This part holds the outboard end of the pin on which two pairs of track wheels rock. The datum is the pin's axis.

- It is fixed to the upright outer wall of an 80 mm square S355 tube with 9 mm corners, whose underside is 40 mm above the datum.
- The pin is 25 mm thick up to this part's inner face. From there a 17.95 mm spigot, 8 mm long, enters it; an M16 nut on a 30 mm washer pulls the pin's shoulder against it.
- The pin's other end stands in a second support, 80 mm away, and both holes must line up.
- Load: 6 kN upward, and 2.1 kN sideways when the machine turns on the spot.
- The rocker's barrels swing past 65 mm from the datum.
- Mud and grit; 300 a year.

Clamping decides the thickness. The spigot is 8 mm long, so a 10 mm plate leaves 2 mm for the nut to pull up on. The 6 kN load presses on the hole with 6,000/(18 x 8) = 42 MPa.

The side force bends the plate where the tube's flat wall begins, 49 mm above the pin. The plate is about 66 mm wide there: 2,100 x 49/(66 x 10²/6) = 94 MPa, comfortable for S355.

The outline is a 26 mm radius round the pin, well inside the barrels' path. It widens upward to 76 mm and laps the tube's wall by 50 mm, which gives long welds. The blank is laser-cut and tumbled. The 18 mm hole is reamed after welding, in line with the opposite support.

The part in CadQuery (millimetres):

```python
"""Outer bogie lug."""

import math
import cadquery as cq

CAP_R = 6
BOGIE_LUG_T, BOGIE_LUG_W, BOGIE_LUG_H, BOGIE_LUG_R = 10, 76, 90, 26
SPIGOT_HOLE = 18

hole = SPIGOT_HOLE
edge = BOGIE_LUG_W / 2 - CAP_R
top = BOGIE_LUG_H - CAP_R

# direction square to the right-hand flank, which touches both the foot and the corner circle
normal = math.atan2(top, edge) - math.acos((BOGIE_LUG_R - CAP_R) / math.hypot(edge, top))
foot_x, foot_y = BOGIE_LUG_R * math.cos(normal), BOGIE_LUG_R * math.sin(normal)
cap_x, cap_y = edge + CAP_R * math.cos(normal), top + CAP_R * math.sin(normal)

lug = (
    cq.Workplane("XY")
    .moveTo(foot_x, foot_y)
    .lineTo(cap_x, cap_y)
    .tangentArcPoint((edge, BOGIE_LUG_H), relative=False)
    .lineTo(-edge, BOGIE_LUG_H)
    .tangentArcPoint((-cap_x, cap_y), relative=False)
    .lineTo(-foot_x, foot_y)
    .threePointArc((0, -BOGIE_LUG_R), (foot_x, foot_y))
    .close()
    .extrude(BOGIE_LUG_T / 2, both=True)
    .faces(">Z")
    .workplane(origin=(0, 0, BOGIE_LUG_T / 2))
    .hole(hole)
)

result = lug
```
